- Closes the top of a slotted aluminium post, covers its cut edges and stops the nuts of a slide from leaving the slots.
- Datum: centre of the post's top face.
- Post: 60 mm square, 3 mm corner radii, two slots per face at ±15.
- Threads in the post: four M6, 18 mm deep, at x and y ±15.
- Hollow in the post: a cross with arms 19.5 mm wide, which keep that width to 19 mm from the centre. The four corners where the arms meet have a 4 mm radius.
- Load: a slide pushed up by hand, 100 N.
- Hands pass over it often; it is wiped with alcohol.
- Yearly need: 50.

At 50 a year a moulded cover is out, so this is a small milled plate of 6061-T6, black anodised. It is 62 mm square and overhangs the post by 1 mm a side, which hides the edge and any small error in position. A 2.5 mm chamfer round the top suits the hands that brush it.

A cross 34 mm long, 18.7 mm wide and 2 mm high drops into the hollow with 0.4 mm of play a side. It centres the cap before any screw is in. Its inner corners have a 4.4 mm radius, which follows the post's 4 mm at the same play.

The plate is 8 mm thick. Counterbores 4 mm deep take M6 button heads 3.3 mm high, so nothing stands proud, and 4 mm of metal stays under each head. M6 x 16 screws then enter the post by 12 mm, far more than a 100 N push needs.

The model, in CadQuery:

```python
"""Cap."""

import cadquery as cq

M6 = 6
CLEARANCE = {M6: 6.6}
LEAD_IN = 0.5
COLUMN_W = 60
SLOT_PITCH = 30
SLOT_DEPTH = 9.75
CORE_R = 4  # corner of each screw core, toward the middle
HOLLOW_W = SLOT_PITCH - (COLUMN_W - SLOT_PITCH - 2 * SLOT_DEPTH)
CAP_W, CAP_T = 62, 8
CAP_R = 4
CAP_CHAMFER = 2.5
CAP_COUNTERBORE_D = 11.5
CAP_SINK = 4
PILOT_L, PILOT_H = 34, 2  # cross that enters the profile's hollow
PILOT_PLAY, PILOT_END_R = 0.4, 2
PILOT_W = HOLLOW_W - 2 * PILOT_PLAY


def grid(pitch_u, pitch_v, u=0, v=0):
    """The four corners of a hole pattern about (u, v)."""
    return [(u + i * pitch_u / 2, v + j * pitch_v / 2) for j in (-1, 1) for i in (-1, 1)]


CORES = grid(SLOT_PITCH, SLOT_PITCH)

# inner corners of the cross, where its two bars meet
inner = PILOT_W / 2 + 0.5
inner_corners = cq.selectors.BoxSelector((-inner, -inner, -PILOT_H), (inner, inner, 0))

bar = (
    cq.Workplane("XY")
    .rect(PILOT_L, PILOT_W)
    .extrude(-PILOT_H)
    .edges("|Z")
    .fillet(PILOT_END_R)
)
pilot = (
    bar.union(bar.rotate((0, 0, 0), (0, 0, 1), 90))
    .edges("|Z")
    .edges(inner_corners)
    .fillet(CORE_R + PILOT_PLAY)
    .faces("<Z")
    .edges()
    .chamfer(LEAD_IN)
)

cap = (
    cq.Workplane("XY")
    .rect(CAP_W, CAP_W)
    .extrude(CAP_T)
    .edges("|Z")
    .fillet(CAP_R)
    .faces(">Z")
    .edges()
    .chamfer(CAP_CHAMFER)
    .union(pilot)
    .faces(">Z")
    .workplane(origin=(0, 0, CAP_T))
    .pushPoints(CORES)
    .cboreHole(CLEARANCE[M6], CAP_COUNTERBORE_D, CAP_SINK)
)

result = cap
```
